A clear light pipe, 2.5 mm in diameter, runs from a module's front to y 92 mm, where an LED faces its end; this part keeps it straight, in line with the LED and dark along its length. The pipe's axis is at x 28.4, z 12.1, and it is pushed in from the front. On one side is a steel wall 1 mm thick, inner face at x 31.5, with 2.2 mm holes at y 59.5 and 66.5, z 14.7, countersunk 0.6 mm deep outside, where nothing may stand proud; spring feet stick up to 1.1 mm out of it near y 18 and 84. A battery case reaches x 24.1 on the other side. Flame-retardant, please, and 20,000 a year.

A closed tube 87 mm long would need a long, thin core that bends in the mould. An open channel needs none, so this is a U-section facing the steel wall, which covers its open side. It is moulded in black PC-ABS V-0 with 1.1 mm walls and gives the pipe about 0.1 mm of room on three sides. The sides open by 1° for release.

The flanges stop 1.1 mm short of the wall to clear the spring feet. Only a block 12.5 mm long reaches the wall. Its two 2 mm pegs go through the holes and are heat-staked into the countersinks, flush outside. The program draws them as moulded, since the staked heads, 3.4 mm across, would not pass the holes: they are plain, 2 mm in diameter and 1.7 mm long, which is enough to fill the countersinks.

At the LED end the pipe could spring out of the open side, so a 3 mm bridge closes it there. The channel's back is cut away opposite the bridge, so the mould forms it without a slide. If the sides under the bridge widened toward the steel wall like the rest, they would trap the mould by 0.05 mm a side. So they open by 1° the other way along those 3 mm, from 2.7 mm apart at the bridge to 2.8 mm at the cut-away back.

The part in CadQuery (millimetres):

```python
"""Shroud."""

from math import tan, radians
import cadquery as cq

DRAFT = 1
BEZEL_H = 14.9
WINDOW_X = 28.4
WINDOW_Z = 12.1
PEG_D = 2
PEG_L = 1.7  # as moulded; staking spreads the ends to fill the countersinks
SHEET = 1
SLED_W = 65
WALL_TOP = 18.6
WALL_X = SLED_W / 2 - SHEET
PIPE_D = 2.5
PIPE_END = 92
PIPE_PLAY = 0.2
SHROUD_T, SHROUD_Y0, SHROUD_GAP, BRIDGE_L = 1.1, 5, 1.1, 3  # the gap leaves room for the springs' feet
BLOCK_Y, BLOCK_L, BLOCK_T, BLOCK_TOP = 63, 12.5, 2, 16.4
SHROUD_PEGS = [(BLOCK_Y + dy, 14.7) for dy in (-3.5, 3.5)]


def shroud_channel():
    """The room for the light pipe, open toward the sled's wall."""
    half = (PIPE_D + PIPE_PLAY) / 2
    wide = half + (WALL_X - WINDOW_X + half) * tan(radians(DRAFT))
    return [(WINDOW_X - half, WINDOW_Z - half), (WALL_X, WINDOW_Z - wide), (WALL_X, WINDOW_Z + wide), (WINDOW_X - half, WINDOW_Z + half)]


half = (PIPE_D + PIPE_PLAY) / 2
channel = cq.Workplane("XZ").polyline(shroud_channel()).close().extrude(-PIPE_END)
outline = (
    cq.Workplane("XY", origin=(WALL_X - SHROUD_GAP - 10, SHROUD_Y0, 0))
    .box(10, PIPE_END, WALL_TOP, centered=False)
    .union(
        cq.Workplane("XY", origin=(WALL_X - BLOCK_T, BLOCK_Y, 0))
        .box(BLOCK_T, BLOCK_L, WALL_TOP, centered=(False, True, False))
    )
)
block = (
    cq.Workplane("XY", origin=(WALL_X - BLOCK_T, BLOCK_Y, WINDOW_Z))
    .box(BLOCK_T, BLOCK_L, BLOCK_TOP - WINDOW_Z, centered=(False, True, False))
)
shroud = (
    cq.Workplane("XZ")
    .polyline(shroud_channel())
    .close()
    .offset2D(SHROUD_T, "intersection")
    .extrude(-PIPE_END)
    .intersect(outline)
    .union(block)
    .cut(channel)
)

# At the rear a bridge keeps the pipe in; the back is open opposite it, and the sides between open toward the back
bridge = (
    cq.Workplane("XY", origin=(WINDOW_X - half, PIPE_END - BRIDGE_L, WINDOW_Z))
    .box(2 * half + SHROUD_T, BRIDGE_L, 2 * half + SHROUD_T, centered=(False, False, True))
)
wide = half + 2 * half * tan(radians(DRAFT))
under_bridge = (
    cq.Workplane("XZ", origin=(WINDOW_X, PIPE_END, WINDOW_Z))
    .polyline([(-half, -wide), (half, -half), (half, half), (-half, wide)])
    .close()
    .extrude(BRIDGE_L)
)
opening = (
    cq.Workplane("XY", origin=(WINDOW_X - half - 2 * SHROUD_T, PIPE_END - BRIDGE_L - SHROUD_T, WINDOW_Z))
    .box(2 * SHROUD_T, BRIDGE_L + SHROUD_T, BEZEL_H, centered=(False, False, True))
)
shroud = shroud.union(bridge).cut(under_bridge).cut(opening)

# Plain pegs, to be heat-staked once through the wall
pegs = (
    cq.Workplane("YZ", origin=(WALL_X, 0, 0))
    .pushPoints(SHROUD_PEGS)
    .circle(PEG_D / 2)
    .extrude(PEG_L)
)

result = shroud.union(pegs)
```
